The yoke of a fruit press is a three-armed channel, open underneath, in 3 mm stainless sheet. Left open, it is overstressed when the screw pushes its middle up. Design the piece that closes it.

Heights are from the top of the yoke's column pads; radii are from the screw's axis.
- Arms 120° apart. Between their skirts there is 41.6 mm at 39 mm radius, narrowing evenly to 31.7 mm at 110 mm. Between arms, the inner face comes to 32 mm from the axis, on a 53 mm radius.
- The roof's inner face falls to +3.3 mm at 110 mm radius and -0.3 mm at 121 mm.
- The skirts' lower edge is at -4 mm near the middle and falls to -12 mm at 125 mm radius.
- A nut sleeve, 28 mm across, steps out to 31 mm at -0.5 mm, facing down.

Each column holds its arm down with 1.5 kN at 150 mm radius, 3.7 kN at worst. Juice may splash it. 10,000 a year.

Closing the channel puts metal far from the roof, where bending needs it. A flat plate does that: with 3 mm of sheet, the stress near an arm's root falls from about 220 to 70 MPa at 1.5 kN an arm.

It is 304, to weld to the yoke without a weak spot for rust. The outline follows the skirts with a 0.2 mm gap, close enough to weld yet free to drop in. The 28.3 mm hole slides over the sleeve, and the plate stops against the sleeve's step, so its top lies at -0.5 mm and its underside at -3.5 mm, still inside the skirts.

The arms end square at 110 mm radius. By 121 mm the roof has come down to the plate's level, so there is no room to go much further, and the bending moment at 110 mm is down to 60 N m at 1.5 kN an arm. Corners are rounded 3 mm. The blank and its hole are cut in one stroke.

The worst 3.7 kN an arm sets the thickness. A 2 mm plate would leave 222 MPa near the root, and 304 yields at about 210 MPa, so the arms would stay bent.

Past the plate the arm is open, and no plate thickness helps it: with the skirts of the brief it reaches about 350 MPa at 125 mm radius. As drawn, then, the yoke doesn't hold the worst 3.7 kN an arm, and it must not be made before its skirts are deeper. The yoke's designer is therefore asked for skirts 6 mm deeper all along, down to -10 mm near the middle and -18 mm at 125 mm radius. This plate fits them as it is. With both, the yoke holds 3.7 kN an arm: near the root, at 39 mm radius, 411 N m on a section modulus of some 2130 mm³ gives 193 MPa; just past the plate, 148 N m on 785 mm³ gives 189 MPa; and at 125 mm radius, 92.5 N m on 530 mm³ gives 175 MPa.

The model, in OpenSCAD:

```openscad
// Brace. Its underside is at z = 0, which is -3.5 mm from the top of the yoke's column pads.

$fn = 96;

ARMS = [90, 210, 330];
COLUMN_AT = 150;
YOKE_TIP_R = 16;
YOKE_TAPER = 4;
YOKE_WAIST = 50;
YOKE_T = 3;
BRACE_T = 3;
BRACE_REACH = 110;
BRACE_GAP = 0.2;
BRACE_HOLE = 28.3;

eps = 0.01;

// The yoke's three-pointed star, inset by its wall and the gap, its arms cut square at the reach
inset = YOKE_T + BRACE_GAP;
point = COLUMN_AT + (YOKE_TIP_R - inset) / sin(YOKE_TAPER);
notch = point * sin(YOKE_TAPER) / sin(60 + YOKE_TAPER);
half_end = (point - BRACE_REACH) * tan(YOKE_TAPER);

outline = [
    for (arm = ARMS)
        for (p = [
            [BRACE_REACH, -half_end],
            [BRACE_REACH, half_end],
            [notch * cos(60), notch * sin(60)]
        ])
            [
                p[0] * cos(arm) - p[1] * sin(arm),
                p[0] * sin(arm) + p[1] * cos(arm)
            ]
];

// Between the arms
module star() {
    waist_r = YOKE_WAIST + inset;
    offset(r = -waist_r, $fn = 360)
        offset(delta = waist_r)
            polygon(outline);
}

// Corners of the arm ends
module rounded_star() {
    offset(r = BRACE_T)
        offset(delta = -BRACE_T)
            star();
}

module brace() {
    difference() {
        linear_extrude(height = BRACE_T)
            rounded_star();
        translate([0, 0, -eps])
            cylinder(h = BRACE_T + 2 * eps, d = BRACE_HOLE, $fn = 180);
    }
}

brace();
```
